An X of two strips fills the back of a dining chair, and this is the strip in front, rising from left to right as seen from in front of the chair. Take the front of the crossing as datum; there the X leans back 7.5° and the strip slants 37° from upright. Its lower end is fixed to the seat's rear wall 127 mm left, 164 mm down and 48 mm forward, on a face turned 15° forward along the strip. Its upper end is fixed behind the top rail 190 mm right, 252 mm up and 21 mm rearward, on a face turned 5° forward. The upper housing is 27 mm wide; the lower one has a wall on one side only, 13.5 mm from the strip's middle. A fastener with a 5 mm barrel ties it to the strip behind. The sitter's back presses 250 N on the crossing, shared by the two.

Half of the 250 N falls on this strip, over about 530 mm between its end screws. I make it of oak, 25 mm wide and 8 mm thick. With firmly held ends the stress is about 50 MPa at the lower screw, against the 58 MPa I allow. At 6 mm it would be over 80 MPa.

A moulded strip is steamed and bent only the flat way, along its grain, to a 500 mm radius. Two bends, of 15° and 5°, turn the ends onto their faces. The part between stays flat, so the other strip can lie against it without a notch, which would halve the thickness just where the back presses.

The ends are trimmed round to sit in the housings with 1 mm of play at the side walls. The screw holes are 16 mm from the tips, to keep the grain from splitting, and countersunk from behind. The 5.5 mm hole at the crossing is bored through both strips together.

The model, in FreeCAD:

```python
"""Front slat. The origin is 12 mm behind the front of the crossing, in the middle of the rear slat's thickness."""

import math

import FreeCAD as App
import Part
from FreeCAD import Vector

SLAT_W, SLAT_T, SLAT_EDGE_R, SLAT_R = 25, 8, 2, 500
SLAT_KNEE, SLAT_BENDS, SLAT_REACHES = 85, (15, 5), (132, 232)  # the rear slat, from the crossing to a knee and on to a screw
SLAT_TAIL, SLAT_PLAY, HORN = 16, 1, 5  # past the screw, room in a housing, and spare length that is trimmed off
SLEEVE_D = 5
SCREW_D = 4
HOUSING_W = SLAT_W + 2 * SLAT_PLAY


def along(way, bend, reach):
    """A point beyond the knee at the foot (-1) or head (1) of a slat."""
    a = math.radians(bend)
    return Vector(way * (SLAT_KNEE + reach * math.cos(a)), reach * math.sin(a), 0)


def slat_end(way, bend, reach, side):
    """The start, middle and end of the bend, and the untrimmed tip, this far forward of the slat's middle."""
    a = math.radians(bend)
    tangent = SLAT_R * math.tan(a / 2)
    start = SLAT_KNEE + SLAT_T / math.tan(a) - tangent
    radius = SLAT_R - side
    points = [
        Vector(way * (start + radius * math.sin(t)), SLAT_T + SLAT_R - radius * math.cos(t), 0)
        for t in (0, a / 2, a)
    ]
    tip = along(way, bend, reach + SLAT_TAIL + HORN) + Vector(-way * math.sin(a), math.cos(a), 0) * side
    return (*points, tip)


def screw_plane(way, bend, reach):
    """The middle of the slat at a screw, Y toward the tip, Z toward the head."""
    a = math.radians(bend)
    return App.Placement(
        along(way, bend, reach),
        App.Rotation(
            Vector(0, 0, -way),
            Vector(way * math.cos(a), math.sin(a), 0),
            Vector(way * math.sin(a), -math.cos(a), 0),
            "ZXY",
        ),
    )


ends = [*zip((-1, 1), SLAT_BENDS, SLAT_REACHES)]


# X runs along the slat, Y forward
def slat_side(side):
    """The edges of the rear or front of the slat from foot to head, and their two ends."""
    (foot_flat, foot_bend, foot_arm, foot), (top_flat, top_bend, top_arm, top) = (slat_end(*end, side) for end in ends)
    curves = [
        Part.LineSegment(foot, foot_arm),
        Part.Arc(foot_arm, foot_bend, foot_flat),
        Part.LineSegment(foot_flat, top_flat),
        Part.Arc(top_flat, top_bend, top_arm),
        Part.LineSegment(top_arm, top),
    ]
    return [curve.toShape() for curve in curves], foot, top


rear, rear_foot, rear_top = slat_side(-SLAT_T / 2)
front, front_foot, front_top = slat_side(SLAT_T / 2)
outline = Part.Wire(
    rear
    + [Part.makeLine(rear_top, front_top)]
    + front[::-1]
    + [Part.makeLine(front_foot, rear_foot)]
)

strip = Part.Face(outline).extrude(Vector(0, 0, SLAT_W))
strip.translate(Vector(0, 0, -SLAT_W / 2))
long_edges = [edge for edge in strip.Edges if edge.BoundBox.XLength > SLAT_T]
strip = strip.makeFillet(SLAT_EDGE_R, long_edges)

above = 3  # the countersink's cone runs on this far behind the slat's flat rear face
r = HOUSING_W / 2
base = SLAT_TAIL - r

for end in ends:
    plane = screw_plane(*end)

    # the ends are trimmed round
    waste = Part.makeBox(2 * SLAT_W, SLAT_W, 2 * SLAT_W, Vector(-SLAT_W, base, -SLAT_W))
    waste = waste.cut(Part.makeCylinder(r, 2 * SLAT_W, Vector(0, base, -SLAT_W)))

    top = Vector(0, 0, SLAT_T / 2 + above)
    down = Vector(0, 0, -1)
    drill = Part.makeCylinder((SCREW_D + 0.5) / 2, SLAT_T + 2 * above, top, down)
    countersink = Part.makeCone(SCREW_D + above, 0, SCREW_D + above, top, down)

    for tool in (waste, drill, countersink):
        tool.Placement = plane
        strip = strip.cut(tool)

sleeve_hole = Part.makeCylinder((SLEEVE_D + 0.5) / 2, 2 * SLAT_T, Vector(0, 0, 0), Vector(0, 1, 0))
result = strip.cut(sleeve_hole).removeSplitter()
Part.show(result)
```
